Finished pallets lie on a bed that slopes at 45 degrees. Four parallel bars lift them 50 mm square to the bed, and they are then dragged uphill along the bars. You have one of these bars to design.

Measure along the slope from the pallet's lower end. The pallet is 1,200 mm long. Two upright push rods, 20 mm in diameter with M8 threads in their ends, carry the bar at 120 and 1,110 mm. Their ends stop 20 mm below the bed, and at rest nothing may stand above it. The pallet must stay supported until 1,300 mm.

A 40 kg pallet presses on the slope with 277 N, and warped timber may put all of that on one bar. Lifted, it has only 4 mm over the fixed pads, so sag matters. 240 a year.

The height is given: 20 mm from rod end to bed. I take S235 flat bar, 25 mm wide and 20 mm high, sawn to 1,310 mm and painted. It starts 10 mm inside the pallet's lower end and runs to 1,320 mm.

The worst load is 277 N midway between the rods, 990 mm apart. That gives 69 N m and 41 MPa, and a sag of 1.6 mm, which leaves 2.4 mm over the pads. At the upper end the bar overhangs its rod by 210 mm. The same load there gives 58 N m, on a section that the screw hole and its countersink cut to a modulus of about 860 mm³. That is 67 MPa, the highest stress in the bar and still low for S235.

The boards slide along the top, so the two M8 screws are countersunk flush. Their heads are about 18 mm across, and the 25 mm width leaves 3.5 mm of steel on each side. That width also covers the 20 mm rods. Apart from the two holes the bar stays as rolled.

CAD program (CadQuery, mm):

```python
"""Lifting bar. x runs uphill from its lower end, which lies 10 mm uphill of the pallet's; z = 0 is its mid-height, and the boards slide on its +z face.

LIFTERS and LIFT_BAR_S are places along the slope from a point 1,810 mm uphill of the pallet's lower end; the second figure of each lifter isn't used here.
"""

import cadquery as cq

CLEAR = {4: 4.5, 5: 5.5, 6: 6.6, 8: 9, 10: 11, 12: 13.5, 16: 17.5}  # ISO 273 medium
SINK = 2.24  # ISO 10642 head, in diameters
LIFTERS = ((-1690, -258), (-700, -362))
LIFT_BAR = (25, 20)
LIFT_BAR_S = (-1800, -490)

result = (
    cq.Workplane("XY")
    .box(LIFT_BAR_S[1] - LIFT_BAR_S[0], *LIFT_BAR, centered=(False, True, True))
    .faces(">Z")
    .workplane(origin=(0, 0, 0))
    .pushPoints([(s - LIFT_BAR_S[0], 0) for s, _ in LIFTERS])
    .cskHole(CLEAR[8], SINK * 8, 90)
)
```
